Design the back and two flanks of a sealed battery box in a fire robot. The pack slides in from the front.

- Pack: 279 wide, 178 high, 205 mm deep, 22 kg.
- It runs on 2 mm strips at both flanks, below and above. Pads 7 mm thick lie behind it and in front.
- Flat floor and roof plates close the box below and above. The lid sits on a 2 mm gasket at the mouth.
- A connector comes through the back from outside. Its body is 32 high and 84 mm wide, centred 53 mm above the floor plate. Four M4 screws sit 15 mm above and below its centre and 52 mm to either side.
- The lid presses the pack back with 1.5 kN, through two pads centred 100 mm either side of the middle.
- IP67, in a hull that may hold water. 60 a year.

One sheet folded into a U gives the back and both flanks with no seam at the rear corners, so there is less weld to leak. I use 3 mm S235, laser-cut and folded to a 3 mm inside radius.

Inside it is 284 mm wide: the pack, two strips and 1 mm of play. Its height is 183 mm on the same rule. It is 220 mm deep outside, which leaves 217 inside; with the gasket that makes the 219 that pack and pads need.

The connector's window is 33 × 85 mm. Four 5.4 mm holes take press-in M4 nuts, as 3 mm is thin for a thread.

The clamp bends the back by 750 N × 42 mm. Across the 150 mm left beside the window that is 140 MPa, even without help from floor and roof.

CAD program (build123d, mm):

```python
"""Battery trough. x is up and z points forward, to the mouth; the top of the floor plate is at x = 247, and the outside of the back at z = 68."""

from functools import cache
from build123d import *

SIDES = (-1, 1)
X = Vector(1, 0, 0)
Z = Vector(0, 0, 1)
CLINCH = {4: (5.4, 7.9), 5: (6.4, 8.7)}
BATTERY_BOX = (242, 435, -145, 145, 68, 288)
BOX_T = 3
LID_T = 5
BATTERY_FOOT, BATTERY_TOP, BATTERY_BACK, BATTERY_FRONT = *BATTERY_BOX[:2], *BATTERY_BOX[4:]
DOCK_Z = 300
DOCK = (32, 84)
DOCK_SCREWS = [(u * 15, v * 52) for u in SIDES for v in SIDES]


def outline(corners):
    """A face through corners (x, y), or (x, y, radius) where one is rounded."""
    face = Face(Wire.make_polygon([c[:2] for c in corners]))
    for corner in corners:
        if len(corner) > 2:
            face = face.fillet_2d(corner[2], [face.vertices().sort_by_distance(corner[:2])[0]])
    return face


def folded(corners, t, r):
    """The section of a sheet that is folded along corners, with its metal on the left."""
    points = [Vector(c) for c in corners]
    ways = [(b - a).normalized() for a, b in zip(points, points[1:])]
    lefts = [Z.cross(w) for w in ways]
    near, far = [], []
    for k, (p, m, n) in enumerate(zip(points, lefts[:1] + lefts, lefts + lefts[-1:])):
        q, turn = p + (m + n) * (t / (1 + m.dot(n))), m.cross(n).Z
        radii = [(), ()] if k in (0, len(ways)) else [(r + t,), (r,)][:: 1 if turn > 0 else -1]
        near.append((p.X, p.Y, *radii[0]))
        far.append((q.X, q.Y, *radii[1]))
    return outline(near + far[::-1])


def holes(face, spots, d, depth, mouth=None, core=None):
    """Holes down from a plane or place. mouth: a countersink's diameter; core: (diameter, depth) of a narrower drilling below."""
    corners = [(0, 0), ((mouth or d) / 2, 0)] + ([(d / 2, (d - mouth) / 2)] if mouth else []) + [(d / 2, -depth)]
    corners += [(core[0] / 2, -depth), (core[0] / 2, -core[1]), (0, -core[1] - 0.3 * core[0])] if core else [(0, -depth)]
    tool = Solid.revolve(Plane.XZ * outline(corners), 360, Axis.Z)
    add([tool.moved(Location(face) * Pos(*spot)) if isinstance(face, Plane) else tool.moved(face * Pos(*spot)) for spot in spots], mode=Mode.SUBTRACT)


def level(z):
    return Plane.XY.offset(z)


def trough(box, openings, end=BOX_T):
    x0, x1, y0, y1, z0, z1 = box
    with BuildPart() as part:
        extrude(Plane.YZ.offset(x0 + end) * folded([(y0, z1), (y0, z0), (y1, z0), (y1, z1)], BOX_T, 3), x1 - x0 - 2 * end, dir=X)
        for spots, d in openings:
            holes(level(z0 + BOX_T), spots, d, BOX_T)
    return part.part


@cache
def make_battery_trough():
    with BuildPart() as part:
        add(trough(BATTERY_BOX, [([(DOCK_Z + x, y) for x, y in DOCK_SCREWS], CLINCH[4][0])], LID_T))
        with BuildSketch(level(BATTERY_BACK)), Locations((DOCK_Z, 0)):
            RectangleRounded(*[side + 1 for side in DOCK], 6)
        extrude(amount=BOX_T, mode=Mode.SUBTRACT)
    return part.part


result = make_battery_trough()
```
